Our drawer fronts get a raised frame, and this is its upright, one at each end of the front; the chest has ten of them, so 200,000 a year.

It sits on a white-painted fibreboard panel 710 wide and 198 high, whose face lies 9 mm behind the case's front. The frame should finish flush with the case. Horizontal strips 35 high are cut afterwards to fit between the two uprights. The panel has open 5 mm bolt holes in its face, 17.5 from each end, at 46 and 138 above the lower edge. They must disappear. Knobs 28 across are centred 175 from the panel's ends and need finger room. The upright carries no load beyond knocks and hands.

Flush with the case means 9 mm thick, and full height means 198 long. The width is mine to choose. At 35 mm the strip covers each bolt hole with 15 mm to spare on both sides, matches the horizontal strips, and leaves 126 mm between its edge and the knob.

I saw it from MDF, the same stuff as the panel, so the two move together with damp and the glue line isn't strained. It is glued on in a press. That needs a flat back and no fixings, and the back is left unpainted for the glue. So is the panel's face under it, since a strip glued to paint holds only as well as the paint does.

The section is a plain rectangle with a 1 mm radius on all four long edges, so one strip serves both ends of the front. The radius also helps the paint hold on the corners.

CAD program (FreeCAD, mm):

```python
"""Drawer stile. It lies along x with its middle at x = 0, and its glued back is up, at z = 0."""

import FreeCAD as App
import Part
from FreeCAD import Vector

HEIGHT = 1180
TOP_T = 25
SKIRT_Z, RAIL_H = 105, 42  # floor to the lower rails; the front rail's height
STRIP = 35
FRONT_STRIP_T = 9
EASE = 1  # radius on all four long edges
CASE_H = HEIGHT - TOP_T
DRAWERS = 5
GAP = 3
PITCH = (CASE_H - SKIRT_Z - RAIL_H - GAP) / DRAWERS
FRONT_H = PITCH - GAP
length = FRONT_H
thickness = FRONT_STRIP_T

strip = Part.makeBox(length, STRIP, thickness, Vector(-length / 2, -STRIP / 2, -thickness))
long_edges = [e for e in strip.Edges if e.BoundBox.XLength > length / 2]
strip = strip.makeFillet(EASE, long_edges)

result = strip
Part.show(result)
```
